This tray carries a delivery cart's computer, safety relay and control board, and must lift out with all three through an opening in the cabinet floor above. 300 a year.

The datum is the middle of its four posts; x is to the right, y to the rear. The posts are at (±124, ±110), with M6 threads in their tops. The opening spans x ±150 and y -185 to 215.

- Computer, 170 x 116, 1.3 kg: M4 at (±91, -80).
- Relay, 67 x 90, 0.4 kg: M4 at (43.5, 75) and (122.5, 75).
- Board, 130 x 90: M3 at x -110 and 10, y 38 and 118; it needs air beneath.

Many leads run between these units and the drives below. All screws are driven from above, and nobody can hold a nut underneath. The place is dry, and the cart shakes over thresholds.

The load is under 2 kg, so stiffness and handling decide. I use 2 mm aluminium 5052-H32, laser-cut and folded. It is light to lift out and folds at an inside radius of one thickness.

The tray is 276 x 280 mm, which leaves at least 12 mm on each side of the opening. Both long sides turn up by 14 mm. These rims stiffen the sheet where it needs it most, beside the cable slot.

That slot is 216 x 30 mm and lies in the strip between the computer and the other two units, so leads drop straight to the drives. Left bare, its laser-cut edge could chafe through their sheaths on a shaking cart. So before any lead is laid, the slot is lined all round with about 470 mm of rubber U trim for 2 mm sheet, glued on. The trim has no wire core, so that it follows the slot's round ends, and its legs are no longer than 8 mm, because the relay stands 10 mm from the slot.

Four 5.4 mm holes take pressed-in M4 nuts for computer and relay, and four 4.2 mm holes take M3 standoffs that hold the board clear of the sheet. Everything is then screwed from above. The post holes are 6.6 mm for M6.

CAD program (build123d, mm):

```python
"""Electronics tray. It lifts out through the cabinet's floor with all that stands on it.

The origin is on the sheet's underside, 55 behind the middle of the four posts, which lies at (0, -55) here.
"""

from build123d import *

CLEAR = {3: 3.4, 4: 4.5, 5: 5.5, 6: 6.6, 8: 9}
CLINCH_HOLE = {4: 5.4, 5: 6.4, 6: 8.7}
STANDOFF_HOLE = 4.2
SHEET = 2


def square(dx, dy, x=0, y=0):
    return [(x + i * dx / 2, y + k * dy / 2) for k in (-1, 1) for i in (1, -1)]


TRAY = (276, 280)
TRAY_Y = -62
TRAY_RIM = 14
TRAY_SCREWS, TRAY_SLOT_Y = square(248, 220, 0, -55), -50
COMPUTER, COMPUTER_AT = (170, 116, 52), (0, -135)
RELAY, RELAY_AT = (67, 90, 70), (83, 20)
EAR = 6
CONTROL_BOARD = (130, 90)
CONTROL_AT = (-50, 23)
BOARD_EDGE = 5


def at(origin, way=(0, 0, 1), across=None):
    """The place whose Z runs along way."""
    return Plane(origin, x_dir=across, z_dir=way).location


def near(shapes, *points):
    return [min(shapes, key=lambda s: (s.center() - Vector(p)).length) for p in points]


def inset_line(points, inset):
    """An open line of straight runs, moved to its left by inset."""
    ways = [(Vector(b) - Vector(a)).normalized() for a, b in zip(points, points[1:])]
    lefts = [Vector(-w.Y, w.X) for w in ways]
    moved = [Vector(p) + (a + b) * (inset / (1 + a.dot(b))) for p, a, b in zip(points, [lefts[0], *lefts], [*lefts, lefts[-1]])]
    return [(p.X, p.Y) for p in moved]


def turned(profile):
    """A solid about Z from its (radius, z) outline."""
    with BuildPart() as part:
        with BuildSketch(Plane.XZ):
            Polygon(*profile, align=None)
        revolve(axis=Axis.Z)
    return part.part


def folded(plane, points, thickness, width):
    """Sheet that lies to the left of the line through points, bent at a radius of one thickness, and as wide to each side of plane."""
    other = inset_line(points, thickness)
    with BuildPart() as strip:
        with BuildSketch(plane) as section:
            Polygon(*points, *reversed(other), align=None)
            for k in range(1, len(points) - 1):
                a, b, c = map(Vector, points[k - 1:k + 2])
                outer, inner = (points[k], other[k]) if (b - a).cross(c - b).Z > 0 else (other[k], points[k])
                fillet(near(section.vertices(), inner), thickness)
                fillet(near(section.vertices(), outer), 2 * thickness)
        extrude(amount=width / 2, both=True)
    return strip.part


def upright(points, z, way=1):
    return [at((x, y, z), (0, 0, way), (1, 0, 0)) for x, y in points]


def drills(d, places, depth=8, blind=False):
    """Holes that go depth into the work from each place; blind ones end in a drill's point."""
    hole = turned([(0, 1), (d / 2, 1), (d / 2, -depth), (0, -depth - 0.3 * d * blind)])
    return [place * hole.solid() for place in places]


def ears(size, middle):
    return [(middle[0] + k * (size[0] / 2 + EAR), middle[1]) for k in (1, -1)]


def board_holes(size, middle=(0, 0)):
    return square(size[0] - 2 * BOARD_EDGE, size[1] - 2 * BOARD_EDGE, *middle)


TRAY_UNIT_SCREWS = [*ears(COMPUTER, COMPUTER_AT), *ears(RELAY, RELAY_AT)]

half = TRAY[0] / 2
with BuildPart() as tray:
    add(folded(Plane.XZ.offset(-TRAY_Y), [(-half, TRAY_RIM), (-half, 0), (half, 0), (half, TRAY_RIM)], SHEET, TRAY[1]))
    with BuildSketch():
        with Locations((0, TRAY_SLOT_Y)):
            SlotOverall(TRAY[0] - 60, 30)  # rubber U trim lines its edge, to spare the leads
    extrude(amount=SHEET, mode=Mode.SUBTRACT)
    add(drills(CLEAR[6], upright(TRAY_SCREWS, SHEET), 4), mode=Mode.SUBTRACT)
    add(drills(CLINCH_HOLE[4], upright(TRAY_UNIT_SCREWS, SHEET), 4), mode=Mode.SUBTRACT)
    add(drills(STANDOFF_HOLE, upright(board_holes(CONTROL_BOARD, CONTROL_AT), SHEET), 4), mode=Mode.SUBTRACT)

result = tray.part
```
